- Keeps the front of a boot on a flexible sole strip that belongs to a leg frame.
- Datum: floor and the boot's middle line.
- Boot: 112 mm wide at the ball of the foot.
- Below: a strip 36 mm wide, its top at height 8, drawn up by a clamp with three M3 threads across the boot, at 0 and ±12 mm. A rubber tread on each side of the strip begins 18.5 mm from the middle, ends 56 mm from it and is 8 mm high.
- One 25 mm strap goes from each side over the toes.
- Load: 1,000 N, a wearer on the ball of one foot.
- The boot must not feel screws or edges. Wet, stony ground.
- 200 a year.

Thickness comes from the bending across the boot. Over 37 mm the plate bridges the strip. With 1,000 N spread over 114 mm, each half carries 500 N, 28.5 mm from the middle. On flat ground the soft treads bear it over their whole width, 37.25 mm from the middle on average, so the bending is up to 500 × (37.25 − 28.5) = 4.4 N m. Across the middle screw hole a 3 mm plate has about 44 mm³, so the stress is 99 MPa. 5052-H32 yields at about 193 MPa and bears that, and 3 mm keeps the boot only 11 mm off the floor.

A stone under the clamp that lifts both treads is worse: 500 × 28.5 = 14.3 N m, or 324 MPa. In 5052-H32 the plate would stay bent, so it is made of 3 mm steel S420MC, zinc plated after drilling, which yields at 420 MPa and takes the same shape and bends. The plate weighs about 125 g, where 5052-H32 would weigh 43 g.

The plate is 36 mm long, like the strip's width, and is laser cut and bent up at both sides, 114 mm apart inside, with a 4 mm radius. The ears end at height 31. Each has a slot of 27 × 4 mm for the strap, with 5.5 mm of metal above it and rounded corners. The three holes are countersunk from above, so the screws lie flush under the boot. They are drilled in a jig after bending. The boot would feel sharp edges, and the strap would chafe on them, so those under the boot, on the ears and round the strap slots are rounded by 0.5 mm.

CAD program (CadQuery, mm):

```python
"""Toe plate, of steel S420MC, zinc plated."""

import cadquery as cq

CLEAR = {3: 3.4, 4: 4.5, 5: 5.5, 6: 6.6, 8: 9.0}
SINK = 2.24  # ISO 10642 head, in diameters
WEB_SLOT = (27, 4)
SOLE_TOP = 11  # floor to the top of the plate, under the boot
TOE_L = 36
TOE_T = 3
TOE_HALF = 57
TOE_R = 4
TOE_EAR = 31
TOE_SLOT_Z = 23.5
TOE_EDGE = 0.5  # radius of the edges that boot and strap touch
CLAMP_SCREWS = [(0, y) for y in (-12, 0, 12)]


def trough(half, radius, z0, z1):
    """A block across the plate, from z0 to z1, with its lower long edges rounded."""
    return (
        cq.Workplane("XY", origin=(0, 0, z0))
        .box(TOE_L, 2 * half, z1 - z0, centered=(True, True, False))
        .edges("|X and <Z")
        .fillet(radius)
    )


plate = trough(TOE_HALF + TOE_T, TOE_R + TOE_T, SOLE_TOP - TOE_T, TOE_EAR).cut(
    trough(TOE_HALF, TOE_R, SOLE_TOP, TOE_EAR)
)
plate = plate.edges("|Y and >Z").fillet(4)

slot = (
    cq.Workplane("XY", origin=(0, 0, TOE_SLOT_Z))
    .box(WEB_SLOT[0], 2 * (TOE_HALF + TOE_T), WEB_SLOT[1])
    .edges("|Y")
    .fillet(1)
)
plate = plate.cut(slot)

# Edges just as long as the plate or its thickness are smooth seams beside a bend or a round corner
plate = (
    plate.edges()
    .filter(lambda edge: all(abs(edge.Length() - seam) > 1e-4 for seam in (TOE_T, TOE_L)))
    .fillet(TOE_EDGE)
)

result = (
    plate.copyWorkplane(cq.Workplane("XY", origin=(0, 0, SOLE_TOP)))
    .pushPoints(CLAMP_SCREWS)
    .cskHole(CLEAR[3], SINK * 3, 90, depth=TOE_T)
)
```
